Each wheel of a classroom robot is kept on its shaft by one screw. This small piece closes the wheel's hub and passes the screw's clamping force to the shaft's end. It stays with the wheel when the wheel comes off.

- Datum: the shaft's end face, level with the wheel's outer face.
- Shaft: 5.4 mm across, with two flats 3.7 mm apart and a central pilot hole 1.8 mm wide and 8 mm deep.
- Wheel: an opening that fits the shaft, in a flat hub 22 mm across.
- Screw: 2.2 x 8 mm, self-tapping, with a 6 mm flange and a head 2.2 mm high.
- Room outward for piece and head: 8.5 mm.
- Indoor use, with repeated removal. 4,000 a year.

The piece must bridge the wheel's opening, so that the screw pulls against the shaft and not through the hub. A plain disc does it, laser cut from 2.5 mm MDF.

At 12 mm across it covers the 5.4 mm opening and leaves a ring over 3 mm wide on the wheel's face for glue. It also reaches 3 mm beyond the screw's flange. The 2.4 mm hole lets the 2.2 mm screw pass without cutting a thread in the disc.

The thickness leaves 8 - 2.5 = 5.5 mm of screw in the shaft, short of the pilot hole's end. Disc and head together stand out 4.7 mm. How many removals the thread in the shaft survives is to be tested.

The model, in CadQuery:

```python
"""Hub washer."""

import cadquery as cq

SHEET = 2.5  # fibreboard of all wooden pieces
WASHER_D, WASHER_HOLE = 12, 2.4

result = (
    cq.Workplane("XY")
    .circle(WASHER_D / 2)
    .circle(WASHER_HOLE / 2)
    .extrude(SHEET)
)
```
